In a small robot's gearbox this gear takes the drive round a right angle and passes it on; it turns on a fixed 2 mm steel pin, and 40,000 are needed a year. Heights run along the pin from the motor's axis, which crosses it: a 10-tooth acetal pinion (module 0.5, shift +0.3) lies 5.85 to 9.85 mm out from the pin and must be slowed 3.2 times, and a 36-tooth acetal gear (shift -0.3), centred 11.95 mm away at heights -1.3 to 0.6, must be slowed 3 times more. A 4.6 mm boss supports the gear at -5.6, a small pad backs the mesh at -4.9, the next gear on the pin starts at 1.8, and a 5.4 mm shaft passes parallel at 11.95 mm. The motor runs at 4,300 rpm and stalls at 1.2 N mm, with a smear of grease.

The two ratios fix 32 face teeth and a 12-tooth pinion, moulded as one piece. Both mating gears are acetal, so this one is PA6.

The passing shaft limits the diameter. A disc of 8.9 mm radius clears it by 0.35 mm, and the face teeth fit between radii of 7.7 and 8.8 mm. Their section changes along the radius, because the pinion's rolling speed matches a different rack at each one. Tooth force at stall is only 1.2/2.5 = 0.5 N, so a 1.5 mm disc is enough, with the pad 0.1 mm behind it to stop it tilting out of mesh.

The hub below is 7.6 mm across but runs on the 4.6 mm boss. That leaves a ring outside the rubbing face where the mould's gate can leave its stub. On top, a 4.6 mm collar ends at 1.7 and carries the next gear. The 2.1 mm bore gives 0.1 mm of play on the pin.

The part in CadQuery (millimetres):

```python
"""Crown gear."""

import math
import cadquery as cq

SLIP = 0.1
MODULE, PRESSURE_ANGLE, BACKLASH, SHIFT = 0.5, 20, 0.1, 0.3
ADDENDUM, DEDENDUM = 1.1, 1.35  # long teeth keep the contact ratio over 1 with the play of the moulded bores
MOTOR_TEETH = 10
CROWN_TEETH = 32
SMALL_TEETH = 12
PIN_D = 2
THRUST_D = 4.6
GEAR_HUB_D = 7.6
CROWN_RADII = (7.7, 8.2, 8.8)
CROWN_TIPS = (-2.25, -2.15, -2.15)
CROWN_LEVELS = (-5.5, -4.8, -3.3, 1, 1.7)  # hub, disc, pinion, collar, top


def polar(radius, angle):
    return radius * math.cos(angle), radius * math.sin(angle)


def tooth_angle(teeth, shift, radius):
    """Half the angle that an involute tooth takes at that radius, without backlash."""
    pressure = math.radians(PRESSURE_ANGLE)
    local = math.acos(min(1, MODULE * teeth / 2 * math.cos(pressure) / radius))
    return (math.pi / 2 + 2 * shift * math.tan(pressure)) / teeth + math.tan(pressure) - pressure - math.tan(local) + local


def spur(teeth, bottom, top, shift=0.0, phase=0.0):
    """An involute gear with a tooth on +X, or turned on by phase pitches."""
    pitch = MODULE * teeth / 2
    root, tip = pitch + MODULE * (shift - DEDENDUM), pitch + MODULE * min(shift + ADDENDUM, SHIFT + 1)  # the pinions' tips keep a land
    start = pitch * math.cos(math.radians(PRESSURE_ANGLE))
    middle = (start + tip) / 2
    foot, waist, land = [tooth_angle(teeth, shift, r) - BACKLASH / 4 / pitch for r in (start, middle, tip)]
    step = 2 * math.pi / teeth
    gear = cq.Workplane("XY", origin=(0, 0, bottom)).moveTo(*polar(root, phase * step - foot))
    for k in range(teeth):
        at = (k + phase) * step
        gear = (
            gear.lineTo(*polar(start, at - foot))
            .threePointArc(polar(middle, at - waist), polar(tip, at - land))
            .lineTo(*polar(tip, at + land))
            .threePointArc(polar(middle, at + waist), polar(start, at + foot))
            .lineTo(*polar(root, at + foot))
            .lineTo(*polar(root, at + step - foot))
        )
    return gear.close().extrude(top - bottom)


def crown_tooth():
    """One face-gear tooth on +X: at each radius it is the rack that suits the motor pinion there."""
    sections = []
    for radius, tip in zip(CROWN_RADII, CROWN_TIPS):
        rolling = radius * MOTOR_TEETH / CROWN_TEETH
        slope = math.tan(math.acos(MODULE * MOTOR_TEETH / 2 * math.cos(math.radians(PRESSURE_ANGLE)) / rolling))
        half = rolling * (math.pi / MOTOR_TEETH - tooth_angle(MOTOR_TEETH, SHIFT, rolling)) - BACKLASH / 4
        corners = [(s * (half - (z + rolling) * slope), z) for s, z in ((-1, CROWN_LEVELS[2]), (1, CROWN_LEVELS[2]), (1, tip), (-1, tip))]
        sections.append(cq.Wire.makePolygon([cq.Vector(radius, y, z) for y, z in corners], close=True))
    return cq.Solid.makeLoft(sections, True)


hub, disc, pinion, collar, top = CROWN_LEVELS
tooth = crown_tooth()
teeth = (
    cq.Workplane("XY")
    .polarArray(0, 180 / CROWN_TEETH, 360, CROWN_TEETH)
    .eachpoint(lambda loc: tooth.moved(loc))
)

result = (
    cq.Workplane("XY", origin=(0, 0, hub))
    .circle(GEAR_HUB_D / 2)
    .extrude(disc - hub)
    .faces(">Z")
    .workplane()
    .circle(CROWN_RADII[-1] + 0.1)
    .extrude(pinion - disc)
    .union(teeth)
    .union(spur(SMALL_TEETH, pinion, collar, SHIFT, phase=0.5))
    # the pin gear runs on this collar
    .faces(">Z")
    .workplane()
    .circle(THRUST_D / 2)
    .extrude(top - collar)
    .faces(">Z")
    .workplane()
    .hole(PIN_D + SLIP)
)
```
